The hose of a robot's welding torch screws into the torch's rear end. Without support, every pull would bend that thread. The piece wanted here steadies the hose.

1. Datum: the torch's rear end face.
2. In front of it, the torch's insulating handle has a tail of 24 mm diameter and 16 mm length, which ends at a 33 mm grip.
3. Behind it, the rubber hose begins, 26 mm in diameter.
4. The hose may be pulled sideways with 150 N; above that the robot stops.
5. The piece stays put while the arm moves, and while the hose is screwed in or out.
6. 1,500 a year, for use among spatter.

A sleeve that bridges tail and hose carries the side pull past the thread. It is turned from 6061-T6 tube; metal is allowed here, since the handle's tail insulates it from the torch.

The front bore, 24.1 mm, covers the tail's full 16 mm. The rear bore, 27 mm, takes 10 mm of hose with 0.5 mm of play a side, so the hose can turn in it while it is screwed in or out. A sideways pull of 150 N bears on the sleeve's rear edge, 18 mm from the middle of the tail. That is only 2.7 N m, spread along 16 mm.

A hose pulled sideways over a square edge would be cut through to its live core in time. The inner edge at the rear bore's mouth is therefore rounded to a radius of 1 mm, for which the 2 mm wall has room.

The outside is 31 mm, 1 mm below the grip all round, and leaves 2 mm of wall at the hose. Over the tail the wall is 3.45 mm, enough for nearly five turns of an M4 thread. One screw there, 5 mm from the front edge, bears on the tail and holds the sleeve.

CAD program (FreeCAD, mm):

```python
"""Hose ferrule. z runs along the torch toward its front; the torch's rear end face lies at z = -80."""

import math
import FreeCAD as App
import Part
from FreeCAD import Vector

LEAD = 0.4  # lead-in chamfer
BOND = 0.1
HOSE_D = 26
MOUTH_ROUND = 1  # a hose pulled sideways bends over this edge
GUN_CLAMP_R = 12
BODY_BACK = -80
FERRULE_M, FERRULE_SCREW, FERRULE_SCREW_Z = 4, 5, -69
HANDLE_R = 16.5
HANDLE_BACK = -64


def eased(points):
    """A list of (r, z) with a lead-in chamfer at each corner that is marked (r, z, "c")."""
    out = []
    for k, p in enumerate(points):
        if p[2:] == ("c",):
            for q in (points[k - 1], points[(k + 1) % len(points)]):
                step = LEAD / math.dist(p[:2], q[:2])
                out.append((p[0] + (q[0] - p[0]) * step, p[1] + (q[1] - p[1]) * step))
        else:
            out.append(p)
    return out


def hose_ferrule_profile():
    end, seat = BODY_BACK - 10, GUN_CLAMP_R + BOND / 2
    mouth = HOSE_D / 2 + 0.5
    points = eased([
        (mouth, end + MOUTH_ROUND),
        (mouth + MOUTH_ROUND, end),
        (HANDLE_R - 1, end, "c"),
        (HANDLE_R - 1, HANDLE_BACK, "c"),
        (seat, HANDLE_BACK, "c"),
        (seat, BODY_BACK),
        (mouth, BODY_BACK),
    ])
    points = [Vector(r, 0, z) for r, z in points]
    inset = MOUTH_ROUND * (1 - math.sqrt(0.5))
    mouth_arc = Part.Arc(points[0], Vector(mouth + inset, 0, end + inset), points[1])
    sides = Part.makePolygon(points[1:] + points[:1])
    return Part.Face(Part.Wire([mouth_arc.toShape()] + sides.Edges))


ferrule = hose_ferrule_profile().revolve(Vector(0, 0, 0), Vector(0, 0, 1), 360)
screw_hole = Part.makeCylinder(
    FERRULE_M / 2, FERRULE_SCREW + 1, Vector(GUN_CLAMP_R - 1, 0, FERRULE_SCREW_Z), Vector(1, 0, 0)
)

result = ferrule.cut(screw_hole)
Part.show(result)
```
